Under a glass lifter's boom, two lugs take the thrust of the lift ram; design the lug. The datum is the ram's pin, 40 mm in diameter, with x along the boom toward the load and z square to it. The boom is a steel tube 120 mm wide and 160 mm high, with 12 mm corner radii, and its underside lies at z 168. The lugs sit against the tube's two sides, 120 mm apart. The ram pushes up with at most 90 kN, half on each lug, and turns about the pin as the boom rises: its thrust leans from z by 36° toward the tail with the boom at its lowest, and by 51° toward the load with it at its highest. A 14 × 40 mm keeper that stops the pin from turning is welded to the lug's outer face, its far corners 40 mm from the pin's centre. 400 a year, for outdoor use.

The ram's 45 kN has to go from a 40 mm pin into the thin side of a tube, so the lug is a triangle: narrow at the pin, wide at the tube. I cut it by laser from 15 mm S355. The pin then bears with 45,000 / (40 × 15) = 75 MPa. The thrust leans most toward the load, so the lug's top reaches 151 mm that way from the pin and 96 mm the other. At 51° each lug takes 35 kN along the boom, which bends it at the tube's underside, where it is 223 mm wide, with 35,000 × 168 / (15 × 223² / 6) = 47 MPa.

Round the pin the outline has a radius of 46 mm, which leaves 26 mm of steel beside the hole and carries the whole keeper. At the top the lug is about 247 mm long and overlaps the tube's side by 40 mm, well past the corner radius. The weld is then long and lies on the flat of the wall, and the thrust enters the wall along its own plane instead of denting the tube's underside. The upper corners are rounded to 6 mm so the weld can run round them. The pin's hole is reamed together with its twin's after welding.

The model, in CadQuery:

```python
"""Lift lug. The origin is the boom's pivot, 490 mm behind the ram's pin and 18 mm above it; y here is the brief's z, and the thickness runs along z."""

from math import acos, atan2, cos, degrees, dist, radians, sin
import cadquery as cq

BOOM_W = 230
CHEEK_T = 15
LIFT_PIN = (490, -18)
MAIN_PIN = 40


def polar(r, angle, about=(0, 0)):
    return about[0] + r * cos(radians(angle)), about[1] + r * sin(radians(angle))


def heading(a, b):
    return degrees(atan2(b[1] - a[1], b[0] - a[0]))


def band(*circles):
    """The outline that runs anticlockwise round circles (x, y, r): r = 0 is a corner, a negative r a hollow."""
    runs = []
    for a, b in zip(circles, circles[1:] + circles[:1]):
        normal = heading(a, b) - degrees(acos((a[2] - b[2]) / dist(a[:2], b[:2])))
        runs.append((polar(a[2], normal, a), polar(b[2], normal, b)))
    outline = cq.Workplane("XY").moveTo(*runs[0][0])
    for (_, end), (following, _) in zip(runs, runs[1:] + runs[:1]):
        outline = outline.lineTo(*end)
        if dist(end, following) > 1e-6:
            outline = outline.tangentArcPoint(following, relative=False)
    return outline.close()


def make_lift_lug():
    top = BOOM_W - 40
    return (
        band((*LIFT_PIN, 46), (LIFT_PIN[0] + 145, top - 6, 6), (LIFT_PIN[0] - 90, top - 6, 6))
        .moveTo(*LIFT_PIN)
        .circle(MAIN_PIN / 2)
        .extrude(CHEEK_T)
    )


result = make_lift_lug()
```
